All of a robot's electrical connections enter through this part, which closes a window in the back of its cast base. Datum: window centre, x to the left, y down, seen from outside; mm.
- Base: flat face 208 × 126, window 174 × 94, M4 threads at (±94, ±54) and (±32, ±54), 1 mm rubber gasket between.
- Power socket at (−63, 0): insert 34 × 80, M4 screws on 32 × 103.
- Signal socket at (−15, 0): insert 34 × 64, M4 screws on 32 × 83.
- Battery holder at (45, −18): M20 body with a nut behind.
- Circuit board behind, on four M3 standoffs, 63 × 33 about (45, 20).
- Brass earth bar behind: M4 screws at (8, −38) and (81, −38).
- Plugs are pushed and pulled by hand. The part must conduct to earth. Dust and spatter outside.
- 100 a year.

This is a flat panel full of openings, so I laser-cut it from mild steel sheet. Steel keeps the gasket evenly pressed between screws and conducts to the earth bar. Zinc plating protects it without insulating it as paint would.

Sheet of 4 mm gives the M4 threads for sockets and earth bar nearly six turns, so none of them needs a nut behind the plate. The threads are tapped in a jig after cutting.

The outline is 202 by 122 mm with 6 mm corners. That stays on the base's face and overlaps the window by 14 mm all round for the gasket. Openings of 35 by 82 and 35 by 66 mm pass the socket inserts with at least 0.5 mm a side to spare. The battery holder gets a 20.4 mm hole, and the eight fixing holes are 4.5 mm.

The model, in FreeCAD:

```python
"""Connector plate."""

import FreeCAD as App
import Part
from FreeCAD import Vector

CLEARANCE = {3: 3.4, 4: 4.5, 5: 5.5, 6: 6.6, 8: 9, 10: 11, 12: 13.5, 16: 18}


def holes(spots, d, depth):
    """A pattern of like holes that enter the metal at a face."""
    return [Part.makeCylinder(d / 2, depth, Vector(x, y, 0)) for x, y in spots]


def corners(length, width, x=0, y=0):
    return [(x + i * length / 2, y + j * width / 2) for i, j in ((1, 1), (-1, 1), (-1, -1), (1, -1))]


PANEL_SIZE = (202, 122, 6)
PANEL_SHEET = 4
PANEL_SPOTS = corners(188, 108) + corners(64, 108)
SOCKETS = {
    "Power": {"at": (-63, 0), "cut": (35, 82, 3), "screws": (32, 103)},
    "Signal": {"at": (-15, 0), "cut": (35, 66, 3), "screws": (32, 83)},
}
BOARD_AT = (45, 20)
BOARD_SCREWS = (63, 33)
CELL_HOLDER = {"at": (45, -18), "hole": 20.4}
EARTH_BAR = {"at": (44.5, -38), "screws": 73}
SOCKET_THREADS = holes([spot for size in SOCKETS.values() for spot in corners(*size["screws"], *size["at"])], 4, PANEL_SHEET)
EARTH_BAR_THREADS = holes([(EARTH_BAR["at"][0] + side * EARTH_BAR["screws"] / 2, EARTH_BAR["at"][1]) for side in (1, -1)], 4, PANEL_SHEET)
STANDOFF_HOLES = holes(corners(*BOARD_SCREWS, *BOARD_AT), CLEARANCE[3], PANEL_SHEET)


def rounded_box(length, width, radius, x=0, y=0):
    """A block as thick as the sheet, centred on (x, y), with rounded upright edges."""
    box = Part.makeBox(length, width, PANEL_SHEET, Vector(x - length / 2, y - width / 2, 0))
    upright = [e for e in box.Edges if abs(e.Vertexes[0].Z - e.Vertexes[1].Z) > PANEL_SHEET / 2]
    return box.makeFillet(radius, upright)


plate = rounded_box(*PANEL_SIZE)
cuts = [rounded_box(*size["cut"], *size["at"]) for size in SOCKETS.values()]
cuts += holes([CELL_HOLDER["at"]], CELL_HOLDER["hole"], PANEL_SHEET)
cuts += holes(PANEL_SPOTS, CLEARANCE[4], PANEL_SHEET)
cuts += SOCKET_THREADS + EARTH_BAR_THREADS + STANDOFF_HOLES

result = plate.cut(cuts).removeSplitter()
Part.show(result)
```
